- Lower plate of a six-armed spraying drone. It ties the arm blocks together and carries the battery bays and the power board.
- Datum: the centre, with x along each arm; arms are 60° apart.
- Arm blocks, 25 mm wide, sit on top from x = 134.5 to 155.5. Beyond that they turn down past the plate's edge. Each has M3 threads at (138.7, ±9.3) and holes for 3 mm pins at (147, ±9.3). At four arms the landing frame hangs below on the same M3 screws.
- Battery bays lie midway between arms, each with 2.2 mm screws at (144, ±34) in its own direction.
- A 130 mm round board stands above the plate on six posts at radius 58, midway between arms.
- One 3 mm lead passes down at radius 100 on one front arm's line.
- At peak lift each block pulls outward with 455 N.
- Wet with spray; mass matters. 50 a year.

The load lies in the plane of the plate, so thin flat sheet suits it: 1.2 mm 6061-T6, laser cut, edges chamfered, anodised against the spray.

At the arms the edge stops at 155.5 mm, where the blocks turn down. Between them it lies at 150 mm, leaving 6 mm outside the bay screws' centres. The 3 mm pin holes are a close fit, so the pins take the pull before the 3.4 mm screw holes can slip: 455 / (2 × 3 × 1.2) = 63 MPa of bearing pressure.

Six 44 × 50 mm windows under the bays save about 41 g of 242 g. Spokes at least 51 mm wide stay between them, in line with the arms. The window corners have 10 mm radii.

The board's posts press into 4.2 mm holes. The lead gets a 24 × 12 mm slot in one spoke, which leaves room for a grommet over the cut edge.

The model, in CadQuery:

```python
"""Bottom deck."""

import math
import cadquery as cq

ARMS = 6
SECTOR = 360 / ARMS
BOTTOM_T = 1.2
DECK_FLAT = 150  # centre to the edge at a battery
DECK_LOBE = 155.5  # centre to the edge at an arm
DECK_WINDOW = (109, 44, 50)  # centre, length and width of the windows under the bays
DECK_PORT = (100, 24, 12)  # the spray kit's lead passes the bottom deck here
CLEAR_22 = 2.7
CLEAR_M3 = 3.4
CLINCH_HOLE = 4.2
BAY_SCREW = (144, 34)
POWER_POST_R = 58
BLOCK_SCREW = (138.7, 9.3)
DOWEL_D = 3
DOWEL_R = 147
SIDES = (1, -1)


def sin(degrees):
    return math.sin(math.radians(degrees))


def cos(degrees):
    return math.cos(math.radians(degrees))


def polar(radius, degrees):
    return radius * cos(degrees), radius * sin(degrees)


def turned(point, degrees):
    return point[0] * cos(degrees) - point[1] * sin(degrees), point[0] * sin(degrees) + point[1] * cos(degrees)


BLOCK_SCREWS = [turned((BLOCK_SCREW[0], s * BLOCK_SCREW[1]), SECTOR * k) for k in range(ARMS) for s in SIDES]
BAY_SCREWS = [turned((BAY_SCREW[0], s * BAY_SCREW[1]), SECTOR * (k + 0.5)) for k in range(ARMS) for s in SIDES]
BOTTOM_DOWELS = [turned((DOWEL_R, s * BLOCK_SCREW[1]), SECTOR * k) for k in range(ARMS) for s in SIDES]
POWER_POSTS = [polar(POWER_POST_R, SECTOR * (k + 0.5)) for k in range(ARMS)]


def deck_outline():
    half = (DECK_FLAT - DECK_LOBE * cos(SECTOR / 2)) / sin(SECTOR / 2)
    return [turned((DECK_LOBE, s * half), SECTOR * k) for k in range(ARMS) for s in (-1, 1)]


windows = (
    cq.Workplane("XY")
    .polarArray(DECK_WINDOW[0], SECTOR / 2, 360, ARMS)
    .rect(*DECK_WINDOW[1:])
    .extrude(BOTTOM_T)
    .edges("|Z")
    .fillet(10)
)

deck = (
    cq.Workplane("XY")
    .polyline(deck_outline())
    .close()
    .extrude(BOTTOM_T)
    .edges("|Z")
    .fillet(10)
    .cut(windows)
)

port = (
    cq.Workplane("XY")
    .pushPoints([polar(DECK_PORT[0], -SECTOR)])
    .slot2D(*DECK_PORT[1:], angle=-SECTOR)
    .extrude(BOTTOM_T)
)
deck = deck.cut(port)

for points, diameter in (
    (BLOCK_SCREWS, CLEAR_M3),
    (BAY_SCREWS, CLEAR_22),
    (BOTTOM_DOWELS, DOWEL_D),
    (POWER_POSTS, CLINCH_HOLE),
):
    deck = deck.cut(cq.Workplane("XY").pushPoints(points).circle(diameter / 2).extrude(BOTTOM_T))

result = deck
```
